- Right half of a toy digger's boom, fixed behind a robot's head. Left half and right half meet at x = 0; right is -x.
- Datum: y rearward from the head's split, z from the floor.
- Head: its back is at y 24. A fin 4 mm thick stands out to y 38, from z 289.4 to 297.4, with a 5.5 mm hole at y 33, z 293.4.
- Left half: a 5.2 mm boss passes that hole to x -3.1 and takes a 2.6 x 8 mm screw from the right. Another boss, 12 mm across, reaches x -5.7 at y 42.4, z 305.
- Stick: hangs on a bolt through that second boss. The bolt's 9.5 mm journal passes this half; the stick's cheeks run at x ±10.
- A child may lift the whole toy, up to 1 kg, by the stick.
- 100,000 a year.

Two shells that close over the fin hold the boom without any fastening in the head itself. This half is moulded in ABS with 1.5 mm walls and draws towards -x.

At the fin, a tube takes the last 1 mm of the left half's boss in a nest, so the halves line up there. Its floor for the screw's head is 1.6 mm thick, and the head lies sunk below the face.

At the stick's bolt, a 12.3 mm recess takes the large boss with 0.2 mm left at its end. The remaining wall, 4.1 mm, has a 9.7 mm hole for the journal. Lifting the toy by the stick puts up to 10 N on it, or 10 / (9.5 x 4.1) = 0.3 MPa, which is low for ABS.

The outer face is flat at x -10, where the stick's cheek runs, and its edges are bevelled by 1.6 mm.

The part in build123d (millimetres):

```python
"""Dig boom right."""

from math import atan2, cos, radians, sin, tan
from build123d import *

WALL = 1.5
DRAFT = 1
FINE = 0.7
GAP = 0.2
SCREW_FLOOR = 1.6
PILOT, SCREW_CLEAR, SCREW_WELL, BOSS_D, TUBE_D, BOSS_NEST = 2.05, 2.9, 5.4, 5.2, 8, 1
THREAD = 7
TAP_DRILL = 5.5
PLAIN = 2.5
JOURNAL = 9.5
HINGE_JOURNAL_L = 7.5
THREAD_BOSS = 12
HIP_RING = (13, 2.5)
SQUEEZE = 0.2
GLAND_WIDTH = 4 / 3
HEAD_BACK = 24
STICK_AT = (42.4, 305)
DIG_HALF = 10
DIG_SCREW = (33, 293.4)
FIN = (2, 14, 289.4, 297.4)
DIG_BOOM = [(24.3, 286), (24.3, 298.5), (32, 310.2), (40, 312.6), (50, 312.6, 7.5), (50, 299, 5), (39, 286, 2)]
STICK_SEAT = 13.2
SIDE = Plane.YZ
ADD = Mode.ADD
CUT = Mode.SUBTRACT
TOOL = Mode.PRIVATE
KEEP = Mode.SUBTRACT  # taken out of a hollow before that is cut, so it stays as a rib or boss
DIG_TAPS = [(SIDE, STICK_AT, HINGE_JOURNAL_L - STICK_SEAT, DIG_HALF, DIG_HALF, PLAIN)]


def sketch(points, inset=0):
    """A closed outline through corners (u, v) or (u, v, radius), drawn inset inside them."""
    if sum(a[0] * b[1] - b[0] * a[1] for a, b in zip(points, [*points[1:], points[0]])) < 0:
        points = points[::-1]
    corners, arcs = [Vector(p[0], p[1]) for p in points], []
    for k, here in enumerate(corners):
        come, go = (here - corners[k - 1]).normalized(), (corners[(k + 1) % len(corners)] - here).normalized()
        turn = atan2(come.cross(go).Z, come.dot(go))
        side = 1 if turn > 0 else -1
        inward = Vector(-come.Y - go.Y, come.X + go.X).normalized()
        tip = here + inward * (inset / cos(turn / 2))
        r = max(points[k][2] - side * inset, 0.3) if len(points[k]) > 2 and points[k][2] else 0
        reach = r * tan(abs(turn) / 2)
        arcs.append((tip - come * reach, tip + inward * (side * r * (1 / cos(turn / 2) - 1)), tip + go * reach, r))
    edges = []
    for (start, mid, end, r), following in zip(arcs, [*arcs[1:], arcs[0]]):
        if r:
            edges.append(Edge.make_three_point_arc(start, mid, end))
        if (following[0] - end).length > 1e-5:
            edges.append(Edge.make_line(end, following[0]))
    return Face(Wire(edges))


def rect(u0, u1, v0, v1, r=0):
    return [(u0, v0, r), (u1, v0, r), (u1, v1, r), (u0, v1, r)]


def lean(height, draft=DRAFT):
    return abs(height) * tan(radians(draft))


def feature(solid, mode):
    if mode != TOOL:
        add(solid, mode=mode)
    return solid


def pad(plane, points, start, end, mode=ADD, inset=0, draft=DRAFT, edge=0, bevel=0):
    """Extrudes an outline from start to end with draft (negative: it widens); the far edge is rounded or bevelled."""
    levels = [(start, inset), (end, inset + lean(end - start, draft))]
    if bevel:
        knee = end - bevel * (1 if end > start else -1)
        levels[1:] = [(knee, inset + lean(knee - start, draft)), (end, levels[1][1] + bevel)]
    solid = Solid.make_loft([(plane.offset(h) * sketch(points, i)).outer_wire() for h, i in levels], ruled=True)
    if edge:
        solid = solid.fillet(edge, solid.faces().sort_by(Axis(plane.origin, plane.z_dir))[-1 if end > start else 0].edges())
    return feature(solid, mode)


def spin(plane, centre, profile, mode=ADD, inset=0, start=0, arc=360):
    """Revolves a profile of (radius, height) corners about the plane's normal through centre."""
    origin = plane.from_local_coords((*centre, 0))
    radial = plane.x_dir * cos(radians(start)) + plane.y_dir * sin(radians(start))
    section = Plane(origin, radial, radial.cross(plane.z_dir)) * sketch(profile, inset)
    return feature(Solid.revolve(section, arc, Axis(origin, plane.z_dir)), mode)


def rod(plane, centre, d, start, end, mode=ADD, draft=0, edge=0, bevel=0):
    """A round boss or hole, d across at start, with draft towards end (negative: it widens)."""
    r, way = d / 2 - lean(end - start, draft), 1 if end > start else -1
    tip = [(r, end - way * bevel), (r - bevel, end)] if bevel else [(r, end, edge)]
    return spin(plane, centre, [(0, start), (d / 2, start), *tip, (0, end)], mode)


def socket(plane, centre, d, mouth, floor, lead=0.4):
    """A straight hole with a lead-in at its mouth."""
    way = 1 if floor > mouth else -1
    spin(plane, centre, [(0, mouth - way), (d / 2 + lead, mouth - way), (d / 2 + lead, mouth), (d / 2, mouth + way * lead), (d / 2, floor), (0, floor)], CUT)


def screw_tubes(plane, places, meet, root, mode=KEEP):
    """On the half that the shell screws enter: tubes that reach from its wall to the other half's bosses at meet."""
    for at in places:
        rod(plane, at, TUBE_D, meet - (BOSS_NEST if root > meet else -BOSS_NEST), root, mode, draft=-FINE)


def screw_wells(plane, places, meet, outside):
    """Through each tube: a nest for the boss, a floor for the screw's head, and a well for the driver."""
    way = 1 if outside > meet else -1
    nest, seat = meet - way * BOSS_NEST, meet + way * SCREW_FLOOR
    if nest * way < 0:
        screw_tubes(plane, places, meet, 0, ADD)
    for at in places:
        spin(plane, at, [(0, nest), (BOSS_D / 2 + 0.3, nest), (BOSS_D / 2 + 0.1, meet), (SCREW_CLEAR / 2, meet), (SCREW_CLEAR / 2, seat),
                         (SCREW_WELL / 2, seat),
                         (SCREW_WELL / 2 + lean(outside - seat, FINE), outside), (0, outside)], CUT)


def screw_bosses(plane, places, meet, root, mode=KEEP):
    """On the other half: bosses from meet to its wall."""
    for at in places:
        rod(plane, at, BOSS_D, meet, root, mode, draft=-FINE)


def screw_pilots(plane, places, meet, floor):
    way, r = 1 if floor > meet else -1, PILOT / 2
    for at in places:
        spin(plane, at, [(0, meet), (r + 0.3, meet), (r, meet + way * 0.3), (r - lean(floor - meet, FINE), floor), (0, floor)], CUT)


def eye(plane, at, pin, start, end, ring=None):
    """A running hole for a hinge pin, whose core is drawn out at start; with a ring, its gland opens there."""
    rod(plane, at, pin + GAP, end, start, CUT, draft=-FINE)
    if ring:
        cord = ring[1]
        rod(plane, at, pin + 2 * cord * (1 - SQUEEZE), start, start + GLAND_WIDTH * (cord if end > start else -cord), CUT, draft=DRAFT if ring is HIP_RING else 0)


def tap(holes):
    """Threaded holes (plane, place, mouth, end of the thread, floor of the drilling, depth of the plain bore before the thread)."""
    for plane, at, mouth, end, floor, plain in holes:
        if plain:
            socket(plane, at, THREAD + GAP, mouth, mouth + (plain if end > mouth else -plain), 0.25)
            rod(plane, at, THREAD, mouth, end, CUT)
        else:
            socket(plane, at, THREAD, mouth, end, 0.5)
        if floor != end:
            rod(plane, at, TAP_DRILL, end, floor, CUT)


side = -1

face, fin, (y, z), boss = side * DIG_HALF, FIN[0] + 0.1, STICK_AT, THREAD_BOSS / 2 + (0.3 if side > 0 else WALL)
shoulder = HINGE_JOURNAL_L - STICK_SEAT
with BuildPart() as half:
    pad(SIDE, DIG_BOOM, 0, face, bevel=1.6)
    with BuildPart(mode=CUT):
        pad(SIDE, DIG_BOOM, 0, face - side * WALL, inset=WALL, bevel=0.6)
        pad(SIDE, rect(HEAD_BACK - 1, HEAD_BACK + 6, FIN[2] - 0.1, FIN[3] + 0.1), 0, side * fin, draft=FINE)
        pad(SIDE, rect(y - boss, y + 7, z - boss, z + 7, boss - 0.5), 0, face, KEEP, draft=-FINE)
        (screw_bosses if side > 0 else screw_tubes)(SIDE, [DIG_SCREW], -fin - BOSS_NEST, face)
    if side > 0:
        screw_bosses(SIDE, [DIG_SCREW], -fin - BOSS_NEST, 0, ADD)
        screw_pilots(SIDE, [DIG_SCREW], -fin - BOSS_NEST, face - WALL)
        rod(SIDE, STICK_AT, THREAD_BOSS, 0, shoulder, draft=FINE)  # the bolt's shoulder seats here
        tap(DIG_TAPS)
    else:
        screw_wells(SIDE, [DIG_SCREW], -fin - BOSS_NEST, face)
        rod(SIDE, STICK_AT, THREAD_BOSS + 0.3, 0, shoulder - GAP, CUT, draft=FINE)
        eye(SIDE, STICK_AT, JOURNAL, shoulder - GAP, face)

result = half.part
```
